This piece joins a servo to the top of a ball screw and holds the screw's bearings down. Datum is the screw's axis and the top face of the bearing head. Two bearings of 26 outside diameter sit in the head, and their outer rings end 2.0 below the face. A nut, 16 across flats, turns with the screw just above them. Four M4 threads in the head lie on a 46 circle, square to the machine.

The motor's face is at 58.5. It has a 30 spigot and four M4 clearance holes, also on 46 but turned by 45°. A coupling, 25 in diameter, turns between 15.5 and 45.5; its clamp screws, at 21.5 and 39.5, need a key from outside. A hood wall stands 29.5 from the axis. Thrust peaks at 900 N upward. 60 a year.

Both ends must run true to one axis, so this is a turned part in 6061, 58 in diameter and 60.5 long with its lower spigot.

The lower spigot, 25.96 across, enters the bearing bore and is 2.5 long. It lands on the outer ring while the flange still stands 0.5 above the head, so the four long screws nip the bearings and not the flange. Each screw takes 225 N of the thrust. A 22 hole in the spigot keeps it off the inner ring and lets the nut turn, which measures 18.5 over its corners.

The upper bore of 30 centres the motor and leaves 2.5 round the coupling. Screw heads sink 17 deep, below the motor's flange. The motor's own M4 threads lie between them. Two 9 mm holes in the side let the key reach the clamp screws.

CAD program (FreeCAD, mm):

```python
"""Motor lantern. z = 0 is the underside of its flange, 0.5 above the top face of the bearing head."""

import math
import FreeCAD as App
import Part
from FreeCAD import Vector

PITCH = {3: 0.5, 4: 0.7, 5: 0.8, 6: 1, 8: 1.25, 10: 1.5, 12: 1.75, 16: 2}
CLEAR = {3: 3.4, 4: 4.5, 5: 5.5, 6: 6.6, 8: 9, 10: 11, 12: 13.5, 16: 18}
SERVO = {750: (80, 70, 90, 19, 35, 135, 6), 400: (60, 50, 70, 14, 30, 115, 5), 100: (40, 30, 46, 8, 25, 120, 4)}  # flange, spigot, bolt circle, shaft, its length, body, screw
THRUST_BEARING = (10, 26, 8)
LANTERN_D, LANTERN_H, LANTERN_PCD, LANTERN_SPIGOT, LANTERN_LIP, COUPLING, COUPLING_Z = 58, 58, 46, 2.5, (22, 4), (25, 30), 15
LANTERN_SINK = 17
DOWN = Vector(0, 0, -1)


def row(count, pitch):
    return [(k - (count - 1) / 2) * pitch for k in range(count)]


def ring(d, count=4, start=45, x=0, y=0):
    angles = [math.radians(start + 360 * k / count) for k in range(count)]
    return [(x + d / 2 * math.cos(a), y + d / 2 * math.sin(a)) for a in angles]


def at_z(points, z):
    return [Vector(x, y, z) for x, y in points]


def drill(shape, d, points, way, depth):
    return shape.cut([Part.makeCylinder(d / 2, depth, p, way) for p in points])


def tap_blind(shape, m, points, way, depth):
    """A blind thread, drilled three pitches deeper."""
    shape = drill(shape, m, points, way, depth)
    return drill(shape, round(m - PITCH[m], 1), points, way, depth + 3 * PITCH[m])


def turned(points):
    """A half section of (radius, z), revolved about z."""
    half = Part.makePolygon([Vector(x, 0, z) for x, z in points + points[:1]])
    return Part.Face(half).revolve(Vector(0, 0, 0), Vector(0, 0, 1), 360)


(lip, lip_t), r, bore, spigot = LANTERN_LIP, LANTERN_D / 2, SERVO[100][1] / 2, THRUST_BEARING[1] / 2 - 0.02
lantern = turned([(lip / 2, -LANTERN_SPIGOT), (spigot - 0.3, -LANTERN_SPIGOT), (spigot, 0.3 - LANTERN_SPIGOT), (spigot, 0), (r, 0), (r, LANTERN_H),
                  (bore + 0.5, LANTERN_H), (bore, LANTERN_H - 0.5), (bore, lip_t), (lip / 2, lip_t)])

screws = at_z(ring(LANTERN_PCD, 4, 0), LANTERN_H)
lantern = drill(lantern, CLEAR[4], screws, DOWN, LANTERN_H + 1)
lantern = drill(lantern, 7.5, screws, DOWN, LANTERN_SINK)
lantern = tap_blind(lantern, 4, at_z(ring(SERVO[100][2]), LANTERN_H), DOWN, 11)
for z in row(2, COUPLING[1] - 12):  # for the key of the coupling's clamp screws
    lantern = drill(lantern, 9, [Vector(0, 0, COUPLING_Z + COUPLING[1] / 2 + z)], Vector(1, -1, 0), r + 1)

result = lantern
Part.show(result)
```
